Each quadcopter has four arms, so we need 4,000 a year; the four corners are mirror images of each other. Origin on the motor axis, x outward along the arm, mm. The root is clamped between two flat plates that begin about 42 inboard, by M2 screws at (-47.0, 0) and (-61.5, 0). The plates will be spaced to suit your thickness, up to 4. An M2 board screw at (-55.4, 4.15) must stay in when the arm is drawn outward, and a second M2 position at (-51.6, 4.6) must stay open. The arm behind or ahead meets this one on a plane that crosses the axis at x -66.4, at 38° to it. Motors have four M2 holes on any circle from 9 to 12, at 45° to the arm, and a 4 wide clip under the shaft. Three 1.4 wires lie on top. In a crash the motor end sees 100 N up or down without taking a set.

Bending at the outer clamp screw sizes the arm. With 3.5 mm of thickness and 6.0 mm of width left beside the hole, 100 N at 47 mm gives about 385 MPa. Aluminium 7075-T6, yielding near 500 MPa, holds that; 6061-T6 would bend at about 70 N. The free length is 6.2 mm wide, enough for three wires side by side.

It is a flat profile, routed with the sheet's rolling direction along the arm. Having no top or bottom, it fits the mirrored corners when turned over, so one part number covers all four.

The root is stepped round the board screw on its inboard side, which leaves the way free for drawing the arm out. Its end is cut at 38° and stops 0.05 mm short of the meeting plane, so two arms back each other up. Four short slots take motor circles from 9 to 12 mm, and a 5 mm hole clears the shaft clip.

The part in CadQuery (millimetres):

```python
"""Arm. One shape for all four: two are turned over. Front and rear heels bear on each other; with its two screws out an arm slides free."""

import math
import cadquery as cq

WHEELBASE = 139
DIAGONAL_ANGLE, ARM_ANGLE = 36, 38  # from the cross axis: the motor's place, and the swept arm
MOTOR_X, MOTOR_Y = (WHEELBASE / 2 * f(math.radians(DIAGONAL_ANGLE)) for f in (math.cos, math.sin))
ARM_T = 3.5
M2_CLEAR = 2.2
STACK, STACK_WIDE = 20, 25.5
ARM_SCREWS = [(7.8, 3), (19.2, 11.9)]
ARM_W = 6.2
ARM_ROOT = [(-44, 3.1, 6), (-49.6, 6.8, 3)]
MOTOR_PCD, MOTOR_PCD_MIN, MOTOR_RELIEF = 12, 9, 5
ARM_PAD = [(-9, 3.1, 3), (-5.4, 7.5, 2.4), (0, 5.4, 3), (5.4, 7.5, 2.4), (7.8, 3.2, 1.5), (11, 1.2, 1)]


def outline(corners):
    """A closed outline from corners (x, y, radius)."""
    sketch = cq.Workplane("XY")
    for k, (x, y, r) in enumerate(corners):
        p = cq.Vector(x, y)
        a, b = ((cq.Vector(*corners[n % len(corners)][:2]) - p).normalized() for n in (k - 1, k + 1))
        half = a.getAngle(b) / 2
        run = r / math.tan(half)
        start, end = p + a * run, p + b * run
        crown = p + (a + b).normalized() * (r / math.sin(half) - r)
        sketch = sketch.lineTo(start.x, start.y) if k else sketch.moveTo(start.x, start.y)
        sketch = sketch.threePointArc(crown, end)
    return sketch.close()


def behind(corners):
    return [(x, -y, r) for x, y, r in corners]


def in_arm(x, y):
    """A place in plan as the front right arm has it."""
    dx, dy = x - MOTOR_X, y - MOTOR_Y
    c, s = math.cos(math.radians(ARM_ANGLE)), math.sin(math.radians(ARM_ANGLE))
    return dx * c + dy * s, dy * c - dx * s


def arm_outline():
    """The root steps round the stack screw, and its heel ends 0.05 short of the craft's cross plane."""
    gap, slope, r = 0.05, math.radians(ARM_ANGLE), M2_CLEAR / 2
    x, y = in_arm(STACK / 2, STACK / 2)
    toe, heel = ((-(MOTOR_Y - gap + across * math.cos(slope)) / math.sin(slope), across, 1) for across in (y - r, -ARM_W / 2))
    root = ARM_ROOT + [(x + r, ARM_ROOT[-1][1], 1), (x + r, y - r, r), toe, heel]
    return outline(root + behind(ARM_PAD) + ARM_PAD[::-1])


arm = (
    arm_outline()
    .extrude(ARM_T)
    .faces(">Z")
    .workplane(origin=(0, 0, 0))
    .pushPoints([in_arm(*at) for at in (*ARM_SCREWS, (STACK_WIDE / 2, STACK_WIDE / 2))])
    .hole(M2_CLEAR)
    .faces(">Z")
    .workplane(origin=(0, 0, 0))
    .hole(MOTOR_RELIEF)
    .faces(">Z")
    .workplane(origin=(0, 0, 0))
    .polarArray((MOTOR_PCD + MOTOR_PCD_MIN) / 4, 45, 360, 4)
    .slot2D((MOTOR_PCD - MOTOR_PCD_MIN) / 2 + M2_CLEAR, M2_CLEAR)  # motors with M2 holes on 9 to 12 mm
    .cutThruAll()
)

result = arm
```
